Behind the floor of a C20 plug lie crimped and hand-soldered joints. This part buries them before the outer body is moulded on, and anchors the cable against a 60 N pull.

From the plug's mouth (y = 0, z toward earth):
- The rigid floor's back is at y = 21.5, with bosses to 23.8.
- Crimps, 2.9 mm across flats, end at y = 29.5, at (±6.5, -4) and (0, 4).
- Eight signal contacts spread over 16 mm of width. Their highest metal is at z = 10.8, just behind the floor, and they end at y = 28. Their wires have 0.4 mm tips.
- Cores and wires gather into a 10 mm PVC jacket, which starts at y = 46 on the axis.

The outer body will be 31.5 x 24.5 mm to y = 50.5, then 20 x 17.5 mm. Leave it at least 1 mm of skin, and something to hold on to. 100,000 a year.

Fine solder joints would not stand a full-pressure shot, so this is a first shot of TPE at low pressure, moulded in place over the wired end.

Its front is 24 mm wide, from z = -7.8 to 11.1. That covers the highest contact by 0.3 mm, the crimps by more than 2 mm, and leaves 1.15 mm for the body's skin on top. From y = 24.5 it tapers with the converging cores to 18 x 14 mm at y = 46, where the jacket begins, and to 14 x 13 mm at y = 56.

So it grips 10 mm of jacket. If it took the whole 60 N alone, the bond would see 0.19 MPa (60 / (π x 10 x 10)). The jacket is smooth and common styrenic TPE hardly sticks to PVC, so this must be a grade made to bond to PVC, proved by a 60 N pull on first samples whose cores and wires are left unjoined, as crimped cores would hold that pull without any bond.

A pocket, 4 mm wide and 8 mm long, rises from below between the line and neutral crimps to z = -0.5. It thins the thickest lump, which cools faster, and the outer body fills it and is keyed against a pull. The pocket's walls lean by 2° and the sides by 1°, for release.

The model, in FreeCAD:

```python
"""C20 inner mould."""

import math

import FreeCAD as App
import Part
from FreeCAD import Vector

ALONG = Vector(0, 1, 0)
DRAFT, ROOT_R = 1, 0.3
RECESS_H, RECESS_L = 21, 20
POLE_PITCH, EARTH_OFFSET = 13, 8
POLE_X, POLE_Z = POLE_PITCH / 2, EARTH_OFFSET / 2
POLES = [(POLE_X, -POLE_Z), (-POLE_X, -POLE_Z), (0, POLE_Z)]  # line, neutral and earth of the C19
C20_L = 80
CABLE_D = 10
CORE_D, WIRE_D, WIRE_TIP, SHEATH_D = 3, 0.8, 0.4, 4
LAY, SHEATH_AT = [(1.8, -1.8), (-1.35, -2.1), (2.1, 1.35)], (-1.45, 1.45)  # cores and sheath where they leave the jacket
WIRE_PITCH = 0.95  # in the sheath the wires lie in rows of three, two and three
WIRE_LAY = [(-2, -1), (-2, 1), (-1, 0), (0, 1), (1, 0), (2, 1), (0, -1), (2, -1)]
JACKET_Y, SHEATH_Y = 46, 44
EARTH_BOW = (5.5, 37.5, 1.8)  # the earth core's slack, so that it takes a pull last
CONDUCTOR_D, CRIMP_L, BARE_L = 1.25, 4, 0.6
BARREL_Y = 25.5
BARREL_D = 3.4
CRIMP_AF = 2.9
FLAT_END = 22
PLATE_T, BOSS_W, BOSS_H, BOSS_R, BOSS_END = 1.5, 8.4, 5.6, 1, 23.8
PLATE_END = RECESS_L + PLATE_T
SIGNALS, SIGNAL_PITCH, SIGNAL_W = 8, 2.1, 1.2
SIGNAL_X = [(k - (SIGNALS - 1) / 2) * SIGNAL_PITCH for k in range(SIGNALS)]
SIGNAL_T, SIGNAL_R, TAIL_Z, FINGER_END, SOLDER_L = 0.3, 0.9, 9.2, 28, 2.5
CROWN_Y = 9
CROWN_RISE = 1.45
FINGER_Z = (RECESS_H + SIGNAL_T) / 2
FINGER = [(6.5, FINGER_Z - 0.3), (CROWN_Y, FINGER_Z - CROWN_RISE), (12, FINGER_Z), (PLATE_END + 0.6, FINGER_Z), (PLATE_END + 2.4, TAIL_Z), (FINGER_END, TAIL_Z)]
INNER_W, INNER_TOP, INNER_BOTTOM, INNER_R, INNER_LAND = 24, 11.1, -7.8, 2.5, 3
INNER_ROWS = [(35, 21, 9.8, -7.5), (38.5, 18.5, 7.6, -7), (46, 18, 7, -7), (56, 14, 6.5, -6.5)]
KEY_W, KEY_L, KEY_Y, KEY_Z = 4, 8, 29, -0.5


def across(x, y, z):
    """The point x, z at y, facing the cable, with x mirrored: a plug is the mirror image of its socket."""
    return Vector(-x, y, z)


def slope(degrees):
    return math.tan(math.radians(degrees))


def rounded(points, r):
    """Edges along the points, with an arc at each corner between the two ends."""
    edges = []
    start = points[0]
    for before, corner, after in zip(points, points[1:], points[2:]):
        back, ahead = (before - corner).normalize(), (after - corner).normalize()
        half = back.getAngle(ahead) / 2
        first = corner + back * (r / math.tan(half))
        middle = corner + (back + ahead).normalize() * (r / math.sin(half) - r)
        last = corner + ahead * (r / math.tan(half))
        edges += [Part.LineSegment(start, first).toShape(), Part.Arc(first, middle, last).toShape()]
        start = last
    return edges + [Part.LineSegment(start, points[-1]).toShape()]


def around(centres, r, normal):
    """The outline at r around the centres, which run counter-clockwise about the normal."""
    edges = []
    for a, b, c in zip(centres, centres[1:] + centres[:1], centres[2:] + centres[:2]):
        ahead, turned = (b - a).normalize(), (c - b).normalize()
        out = ahead.cross(normal) * r
        edges.append(Part.LineSegment(a + out, b + out).toShape())
        edges.append(Part.Arc(b + out, b + (ahead - turned).normalize() * r, b + turned.cross(normal) * r).toShape())
    return Part.Wire(edges)


def drafted(centres, r, along, degrees):
    """A prism around the centres that narrows along its length."""
    normal = Vector(along).normalize()
    end_r = r - along.Length * slope(degrees)
    ends = [around(centres, r, normal), around([c + along for c in centres], end_r, normal)]
    return Part.makeLoft(ends, True, True)


def section(y, w, top, bottom, r):
    """A rounded outline across an end, whose sides have draft from the parting at z = 0."""
    edges = []
    for side, z in ((1, top), (-1, bottom)):
        x = side * (w / 2 - abs(z) * slope(DRAFT))
        half = [(side * w / 2, 0), (x, z), (-x, z), (-side * w / 2, 0)]
        edges += rounded([Vector(px, y, pz) for px, pz in half], r)
    return Part.Wire(edges)


def leaf(points, w, t, r):
    """Bent strip, w wide along x, about a middle line of (y, z) points."""
    points = [Vector(0, y, z) for y, z in points]
    middle = Part.Wire(rounded(points, r + t / 2))
    start = points[0]
    side = Vector(w / 2, 0, 0)
    up = (points[1] - start).normalize().cross(Vector(1, 0, 0)) * (t / 2)
    corners = [start + side + up, start - side + up, start - side - up, start + side - up]
    return middle.makePipeShell([Part.makePolygon(corners + corners[:1])], True, False)


def fanned(d, *points):
    """A wire that passes each of the points along the axis."""
    arcs = []
    for start, end in zip(points, points[1:]):
        half = (end - start) * 0.5
        middle = start + half
        # from either end to the crown of its arc
        bend = (ALONG * half.Length + half) * (half.Length / (2 * (half.Length + half.y)))
        arcs.append(Part.Arc(start, start + bend, middle).toShape())
        arcs.append(Part.Arc(middle, end - bend, end).toShape())
    profile = Part.Wire([Part.makeCircle(d / 2, points[0], ALONG)])
    return Part.Wire(arcs).makePipeShell([profile], True, False)


def core_end(pole):
    x, z = POLES[pole]
    bow = [across(*EARTH_BOW)] if pole == 2 else []
    return fanned(CORE_D, across(x, BARREL_Y + CRIMP_L + BARE_L, z), *bow, across(LAY[pole][0], JACKET_Y, LAY[pole][1]))


def wires_end():
    """Eight separate, insulated wires, each with its tinned tip under a contact's tail"""
    y, z = FINGER_END, TAIL_Z - (SIGNAL_T + WIRE_TIP) / 2
    wires = []
    for x, (column, row) in zip(SIGNAL_X, WIRE_LAY):
        laid = across(SHEATH_AT[0] + column * WIRE_PITCH / 2, SHEATH_Y, SHEATH_AT[1] + row * WIRE_PITCH * math.sin(math.radians(60)))
        wires.append(fanned(WIRE_D, across(x, y, z), laid))
        corner = across(x, y, z) - Vector(WIRE_TIP / 2, SOLDER_L, WIRE_TIP / 2)
        wires.append(Part.makeBox(WIRE_TIP, SOLDER_L, WIRE_TIP, corner))
    return wires


def cable_end():
    jacket = Part.makeCylinder(CABLE_D / 2, C20_L + 20 - JACKET_Y, across(0, JACKET_Y, 0), ALONG)
    sheath = Part.makeCylinder(SHEATH_D / 2, JACKET_Y - SHEATH_Y, across(SHEATH_AT[0], SHEATH_Y, SHEATH_AT[1]), ALONG)
    conductors = [Part.makeCylinder(CONDUCTOR_D / 2, BARE_L, across(x, BARREL_Y + CRIMP_L, z), ALONG) for x, z in POLES]
    return [jacket, sheath, *wires_end(), *(core_end(pole) for pole in range(3)), *conductors]


def inner_outside(front):
    """An inner moulding from y = front. It covers the joints, and bonds to the first 10 mm of the jacket."""
    rows = [(y, INNER_W, INNER_TOP, INNER_BOTTOM) for y in (front, front + INNER_LAND)] + INNER_ROWS
    return Part.makeLoft([section(*row, INNER_R) for row in rows], True, True)


def blades():
    """The round shanks behind the carrier, and their barrels."""
    shanks = [Part.makeCylinder(BARREL_D / 2, BARREL_Y - FLAT_END, across(x, FLAT_END, z), ALONG) for x, z in POLES]
    # the seamless barrel, crimped to a hexagon
    corner_r = CRIMP_AF / 2 / math.cos(math.radians(30))
    corners = [Vector(corner_r * math.cos(math.radians(a)), 0, corner_r * math.sin(math.radians(a))) for a in range(0, 360, 60)]
    barrel = Part.Face(Part.makePolygon(corners + corners[:1])).extrude(ALONG * CRIMP_L)
    barrels = [barrel.translated(across(x, BARREL_Y, z)) for x, z in POLES]
    return shanks + barrels


def bosses():
    """The blade carrier's bosses, which reach into the moulding."""
    x, z = BOSS_W / 2 - BOSS_R, BOSS_H / 2 - BOSS_R
    centres = [Vector(-x, 0, -z), Vector(-x, 0, z), Vector(x, 0, z), Vector(x, 0, -z)]
    boss = drafted(centres, BOSS_R, ALONG * (BOSS_END - PLATE_END), DRAFT)
    return [boss.translated(across(px, PLATE_END, pz)) for px, pz in POLES]


def fingers():
    finger = leaf(FINGER, SIGNAL_W, SIGNAL_T, SIGNAL_R)
    return [finger.translated(Vector(x, 0, 0)) for x in SIGNAL_X]


def c20_inner_outside():
    """A pocket between line and neutral cores it out and keys the body."""
    reach = (KEY_L - KEY_W) / 2
    centres = [Vector(0, KEY_Y - reach, KEY_Z), Vector(0, KEY_Y + reach, KEY_Z)]
    key = drafted(centres, KEY_W / 2, Vector(0, 0, INNER_BOTTOM), -2 * DRAFT)
    return inner_outside(PLATE_END).cut(key)


def make_c20_inner_mould():
    inner = c20_inner_outside().cut(bosses())
    front = min(inner.Faces, key=lambda face: face.CenterOfMass.y)
    roots = [edge for wire in front.Wires if not wire.isSame(front.OuterWire) for edge in wire.Edges]
    inner = inner.makeFillet(ROOT_R, roots)
    inserts = [*cable_end(), *blades(), *fingers()]
    return inner.cut(inserts).removeSplitter()


result = make_c20_inner_mould()
Part.show(result)
```
